How hard a pass box door presses on its seal depends on how far the latch's keeper stands off the door post. Design the packing between the two. Nominally it is 1.0 thick, which squeezes the seal by 2 mm. Doors vary, so the fitter must be able to move the keeper in or out and bring the squeeze beside the latch within 0.3 of that.

The keeper's flange is flat underneath, 54 high and 28 wide, with 2 mm corners. The edge toward the door has a notch in its middle, 22 high and 8.5 deep; above and below the notch the keeper's cheeks overhang this edge by 3. Four M4 screws pass through it, 21 above and below the middle, at 7 and 21 from that edge. They clamp the packing against the flat steel post. The latch pulls the keeper off the post with 49 N, and the setting mustn't creep. Alcohol and dilute peroxide get at the edges every day. Plan on 1,200 pieces a year.

Two equal shims of 0.5 make up the nominal 1.0. Taking one out draws the door in by 0.5, and adding a third lets it out by 0.5. With steps of 0.5 the squeeze can always be brought within 0.25 of its target, inside the 0.3 allowed. A single 1.0 piece could only be left in or taken out.

The outline repeats the keeper's flange, 54 x 28 with its notch, so the flange is supported round all four screws and no rim sticks out to catch dirt. The holes are 4.5, which gives the M4 screws 0.25 all round. They are closed holes, so a shim can't slide out if a screw works loose.

Stainless 304 doesn't creep under the screws, as a plastic shim might, and it bears the cleaning fluids at its edges. The shims are cut flat by laser. At 1,200 a year a press tool would hardly pay. Tumbling takes off the burrs, which would add to the thickness.

The part in CadQuery (millimetres):

```python
"""Keeper shim. x runs from the door's free edge, which lies 12 before the shim's edge toward the door; y is up from the middle, z out from the post."""

import cadquery as cq

CLEAR = {3: 3.4, 4: 4.5, 6: 6.6}  # clearance holes
LATCH_FLANGE_W = 54
LATCH_SCREW_Y = 21
KEEPER_X = 9
KEEPER_END = 40
KEEPER_SCREWS = [(x, y) for x in (19, 33) for y in (-LATCH_SCREW_Y, LATCH_SCREW_Y)]
SHIM_T = 0.5
ROLLER_AT = (14.5, 21.5)
ROLLER_D = 10
ROLLER_L = 21


def keeper_plan(thickness):
    start = KEEPER_X + 3
    return (
        cq.Workplane("XY")
        .center((start + KEEPER_END) / 2, 0)
        .rect(KEEPER_END - start, LATCH_FLANGE_W)
        .extrude(thickness)
        .edges("|Z")
        .fillet(2)
    )


def keeper_throat(thickness):
    """The block that cuts the notch. The keeper's roller, which holds the latch's bolt, lies over it."""
    return (
        cq.Workplane("XY")
        .rect(2 * ROLLER_AT[0] + ROLLER_D + 2, ROLLER_L + 1)
        .extrude(thickness)
        .edges("|Z")
        .fillet(1)
    )


result = (
    keeper_plan(SHIM_T)
    .cut(keeper_throat(SHIM_T))
    .faces(">Z")
    .workplane(origin=(0, 0, 0))
    .pushPoints(KEEPER_SCREWS)
    .hole(CLEAR[4])
)
```
